- Carries the drive of a robot's forearm roll from a mitre gear to a spur wheel.
- Datum: apex of the mitre pair, x along the shaft; mm.
- Mitre gear: bore 8 with keyway for a 2 × 2 × 6 key, from x 8 to 20. A 1 mm shim, Ø14, lies behind it.
- Two 6000 bearings (10 × 26 × 8), at x 21 to 29 and 99 to 107, with a loose spacer between their inner rings.
- Spur wheel: 56 teeth, module 1, 20°, from x 115 to 130.5, its axis 38 away.
- The shaft goes in from the mitre end, through a Ø23 hole. A wall stands at x 130.
- Peak torque 0.85 N m at up to 6,580 rpm, in both directions; greased for life.
- 800 a year.

The centre distance fixes the pinion: 2 × 38 − 56 = 20 teeth. Its tip diameter is 22 mm, which just passes the 23 mm hole, so I cut the teeth into the shaft itself and save a joint. They reach from x 114 to 127, 12 mm of them in mesh and 3 mm clear of the wall.

The load is small: 0.85 N m on a 10 mm pitch radius is 85 N. Speed and life without regreasing call for hard flanks, so the shaft is 16MnCr5, turned, hobbed, case-hardened and ground.

A 13 mm collar at x 107 stops the far bearing. Between the seats the shaft is relieved to 9.85 mm, so that this bearing slides most of the way. The 8 mm end has a keyseat and an M3 thread. Its step lies 0.3 mm inside the first bearing, so the end screw clamps gear, shim, bearings and spacer against the collar as one stack.

The model, in FreeCAD:

```python
"""Layshaft, drawn along z: the apex of the mitre pair lies at z 66, so the brief's x is z - 66."""

import math
import FreeCAD as App
import Part
from FreeCAD import Vector


def spin(profile):
    """A profile of (diameter, height) points, revolved about z."""
    points = [Vector(d / 2, 0, z) for d, z in profile]
    section = Part.Face(Part.makePolygon(points + points[:1]))
    return section.revolve(Vector(0, 0, 0), Vector(0, 0, 1), 360)


PITCH = {3: 0.5}  # ISO 261 coarse
POINT = 140  # angle of the drills


def tap(z, d, depth):
    """A blind tapped hole that goes up from z, with its pilot."""
    drill = d - PITCH[d]
    deep = depth + 3 * PITCH[d]
    point = drill / 2 / math.tan(math.radians(POINT / 2))
    return spin([(0, z), (d, z), (d, z + depth), (drill, z + depth), (drill, z + deep), (0, z + deep + point)])


def involute(z, teeth, module=1, backlash=0.08):
    """The face of a 20 degree spur gear with a tooth on the x axis."""
    pitch_r, base_r = teeth * module / 2, teeth * module / 2 * math.cos(math.radians(20))
    tip_r, root_r = pitch_r + module, pitch_r - 1.25 * module
    start_r = max(base_r, root_r)
    radii = (start_r, (start_r + tip_r) / 2, tip_r)
    halves = [half_tooth(r, teeth, module, backlash) for r in radii]
    edges = []
    for k in range(teeth):
        def spot(r, turn):
            angle = 2 * math.pi * k / teeth + turn
            return Vector(r * math.cos(angle), r * math.sin(angle), z)

        rising = [spot(r, -h) for r, h in zip(radii, halves)]
        falling = [spot(r, h) for r, h in zip(radii, halves)]
        after = 2 * math.pi / teeth - halves[0]
        gap = [falling[0], spot(root_r, halves[0]), spot(root_r, after), spot(start_r, after)]
        edges.append(Part.Arc(*rising).toShape())
        edges.append(Part.LineSegment(rising[-1], falling[-1]).toShape())
        edges.append(Part.Arc(*falling[::-1]).toShape())
        edges += [Part.LineSegment(a, b).toShape() for a, b in zip(gap, gap[1:]) if (a - b).Length > 1e-6]
    return Part.Face(Part.Wire(edges))


def half_tooth(r, teeth, module, backlash):
    """Half the angle that an involute tooth spans at a radius."""
    pitch_r, pressure = teeth * module / 2, math.radians(20)
    roll = math.acos(min(pitch_r * math.cos(pressure) / r, 1))
    return (math.pi * module / 2 - backlash) / (2 * pitch_r) + math.tan(pressure) - pressure - math.tan(roll) + roll


HUB_KEY = (2, 6)
HUB_KEY_DEPTH = 1.2
HUB_KEY_Z = -3.9
HUB_DRAW = 0.3
SHIM_T = 1


def keyseat(face):
    """Keyseat of an 8 mm shaft; face: height of the face of its hub, on which the washer bears."""
    x, r = 4 - HUB_KEY_DEPTH, HUB_KEY[0] / 2
    low = face - HUB_KEY_Z - (HUB_KEY[1] - HUB_KEY[0]) / 2
    high = face - HUB_KEY_Z + (HUB_KEY[1] - HUB_KEY[0]) / 2
    outline = Part.Wire([
        Part.LineSegment(Vector(x, -r, low), Vector(x, -r, high)).toShape(),
        Part.Arc(Vector(x, -r, high), Vector(x, 0, high + r), Vector(x, r, high)).toShape(),
        Part.LineSegment(Vector(x, r, high), Vector(x, r, low)).toShape(),
        Part.Arc(Vector(x, r, low), Vector(x, 0, low - r), Vector(x, -r, low)).toShape(),
    ])
    return Part.Face(outline).extrude(Vector(HUB_KEY_DEPTH + 0.5, 0, 0))


BULKHEAD_X = (165, 177)
LAY_TEETH = 20
WHEEL_X = 181
MOTOR_4_X = 66
MITRE_FRONT = 8
MITRE_BACK = 20
LAY_BEARING = (10, 26, 8)
LAY_BEARING_X = (MOTOR_4_X + MITRE_BACK + SHIM_T, BULKHEAD_X[0])
ON_LAYSHAFT = 0.01

LAY_X = (MOTOR_4_X + MITRE_FRONT + HUB_DRAW, LAY_BEARING_X[0] + HUB_DRAW, BULKHEAD_X[0] + LAY_BEARING[2], WHEEL_X - 1, WHEEL_X + 12)  # tip, step, collar, teeth, end


def layshaft_profile():
    """The shaft from its tip to the teeth."""
    tip, shoulder, collar, teeth, end = LAY_X
    small, seat, waist = 7.99, LAY_BEARING[0] + ON_LAYSHAFT, LAY_BEARING[0] - 0.15
    relief = [(seat, LAY_BEARING_X[0] + 12), (waist, LAY_BEARING_X[0] + 13), (waist, LAY_BEARING_X[1] - 5), (seat, LAY_BEARING_X[1] - 4)]
    return [(0, tip), (small - 0.6, tip), (small, tip + 0.3), (small, shoulder), (seat - 1, shoulder), (seat, shoulder + 0.5), *relief, (seat, collar), (13, collar),
            (13, teeth - 1.5), (16, teeth), (0, teeth)]


shaft = spin(layshaft_profile())
shaft = shaft.cut(keyseat(MOTOR_4_X + MITRE_FRONT))
shaft = shaft.cut(tap(LAY_X[0], 3, 8))
gear = involute(LAY_X[3], LAY_TEETH).extrude(Vector(0, 0, LAY_X[4] - LAY_X[3]))

result = shaft.fuse(gear).removeSplitter()
Part.show(result)
```
